Down the side of a robot's wrist, two equal gears stand 104 mm apart, and this one between them passes the drive from one to the other. Each has 22 teeth of module 2 and is 13 mm wide. Call their inner faces zero: fixed flanges lie at -2 mm and a cover at 14 mm, in a greased slot 76 mm wide. A fixed pin midway carries a ball bearing, 12 × 32 × 10 mm, from 2 to 12 mm; below that the pin has an 18 mm shoulder. Peak torque on the driving gear is 28.7 N m, at 2,870 rpm, in both directions. We make 300 robots a year.

Gears 104 mm apart leave 52 mm to each centre, and so 30 teeth with a tip diameter of 64 mm. That clears the slot by 6 mm on each side. The width is 12 mm, ending level with the bearing and 2 mm short of the cover.

The bearing is pressed into a 31.99 mm seat, against a 2 mm lip with a 28 mm bore. The lip passes round the pin's shoulder with 5 mm to spare. Spur teeth give no end thrust, so the press fit holds the gear the other way. There are 11.5 mm of metal between seat and tooth roots.

Each mesh carries 28.7 / 0.022 = 1,305 N, and the two add up to 2,610 N on the bearing. With a load factor of 2 the flanks see about 1,390 MPa. Case-hardened 16MnCr5 bears 1,470, so this is a tight gear and a softer steel is out. It is turned, hobbed, hardened and ground in the bore.

The model, in build123d:

```python
"""Idler.

Its axis is Z, and z rises toward the cover. The brief's zero, the gears' inner faces, lies at z = 90.
"""

from collections import namedtuple
from math import acos, cos, degrees, pi, radians, sin, tan
from build123d import *

Bearing = namedtuple("Bearing", "d od w")
Gear = namedtuple("Gear", "module teeth z0 z1")


def polar(r, angle):
    return r * cos(radians(angle)), r * sin(radians(angle))


SMALL_SEAT = 0.011
LEAD_IN = 0.6
BACKLASH = 0.1
IDLER = Gear(2, 30, 90, 102)
IDLER_BEARING = Bearing(12, 32, 10)
WAYS = {"+X": ((0, 1, 0), (1, 0, 0)), "-X": ((0, -1, 0), (-1, 0, 0)), "+Y": ((1, 0, 0), (0, 1, 0)),
        "-Y": ((1, 0, 0), (0, -1, 0)), "+Z": ((1, 0, 0), (0, 0, 1)), "-Z": ((1, 0, 0), (0, 0, -1))}
ORIGIN = Location()
CUT = Mode.SUBTRACT


def facing(way, x=0, y=0, z=0):
    """A work plane that looks that way."""
    return Location(Plane((x, y, z), x_dir=WAYS[way][0], z_dir=WAYS[way][1]))


def rounded_wire(corners, radii, flowing=False):
    arcs = []
    for k, (corner, r) in enumerate(zip(corners, radii)):
        a, b = (corners[k - 1] - corner).normalized(), (corners[(k + 1) % len(corners)] - corner).normalized()
        half = radians(a.get_angle(b)) / 2
        arcs.append([corner + a * (r / tan(half)), corner + (a + b).normalized() * (r / sin(half) - r), corner + b * (r / tan(half))] if r else [corner])
    edges = []
    for corner, arc, following in zip(corners, arcs, arcs[1:] + arcs[:1]):
        if len(arc) > 1:
            edges.append(Edge.make_bezier(arc[0], *(end + (corner - end) * 0.55 for end in arc[::2]), arc[2]) if flowing else Edge.make_three_point_arc(*arc))
        edges.append(Edge.make_line(arc[-1], following[0]))
    return Wire(edges)


def outline(points):
    """A sketch through (x, y) or (x, y, corner radius)."""
    return Face(rounded_wire([Vector(*p[:2]) for p in points], [p[2] if len(p) > 2 else 0 for p in points]))


def turned(profile, at=ORIGIN, mode=Mode.ADD):
    """Revolves a profile of (radius, z) or (radius, z, corner radius)."""
    plane = Plane(at)
    revolve(at * facing("-Y") * outline(profile), Axis(plane.origin, plane.z_dir), mode=mode)


def stepped(z0, outside, inside=(), edge=LEAD_IN, root=0):
    """The profile of a turned piece from z0 up: steps (diameter, up to z) outside and inside, with its edges chamfered, and a radius at the root of its shoulders."""
    def side(steps):
        starts = [z0] + [z for _, z in steps]
        return [(d / 2, z) for (d, end), start in zip(steps, starts) for z in (start, end)]
    corners = [Vector(*p) for p in side(outside) + side(inside or [(0, outside[-1][1])])[::-1]]
    profile = []
    for k, corner in enumerate(corners):
        a, b = corners[k - 1] - corner, corners[(k + 1) % len(corners)] - corner
        broken = corner.X > 0 and b.cross(a).Z > 0 and min(a.length, b.length) > 2.6 * edge > 0
        points = [corner + a.normalized() * edge, corner + b.normalized() * edge] if broken else [corner]
        radius = [root] if root and b.cross(a).Z < 0 else []
        profile += [(round(p.X, 4), round(p.Y, 4), *radius) for p in points]
    return profile


def tooth_gap(module, teeth, backlash):
    """The space between two involute teeth of 20 degrees, about the X axis."""
    involute = lambda angle: tan(angle) - angle
    pitch = module * teeth / 2
    base, root, tip = pitch * cos(radians(20)), pitch - 1.25 * module, pitch + 1.15 * module
    start = max(base, root)
    half = lambda r: degrees(pi / 2 / teeth + backlash / 2 / pitch - involute(radians(20)) + involute(acos(base / r)))
    flank = [polar(r, half(r)) for r in (start, pitch, tip)]
    other, foot = [(x, -y) for x, y in flank], polar(root, half(start))
    floor = [other[0], *([(foot[0], -foot[1]), foot] if root < base else []), flank[0]]
    return Wire([Edge.make_three_point_arc(*flank), Edge.make_line(flank[-1], other[-1]), Edge.make_three_point_arc(*other[::-1]),
                 *[Edge.make_line(a, b) for a, b in zip(floor, floor[1:])]])


def tip_diameter(gear):
    return gear.module * (gear.teeth + 2)


def hobbed(gear):
    gap = Solid.extrude(Pos(0, 0, gear.z0) * Face(tooth_gap(gear.module, gear.teeth, BACKLASH)), (0, 0, gear.z1 - gear.z0))
    add([Rot(0, 0, 360 * (k + 0.5) / gear.teeth) * gap for k in range(gear.teeth)], mode=CUT, clean=False)


IDLER_SEAT = IDLER.z1 - IDLER_BEARING.w
IDLER_PROFILE = stepped(IDLER.z0, [(tip_diameter(IDLER), IDLER.z1)], [(28, IDLER_SEAT), (IDLER_BEARING.od - SMALL_SEAT, IDLER.z1)])

with BuildPart() as idler:
    turned(IDLER_PROFILE)
    hobbed(IDLER)

result = idler.part
```
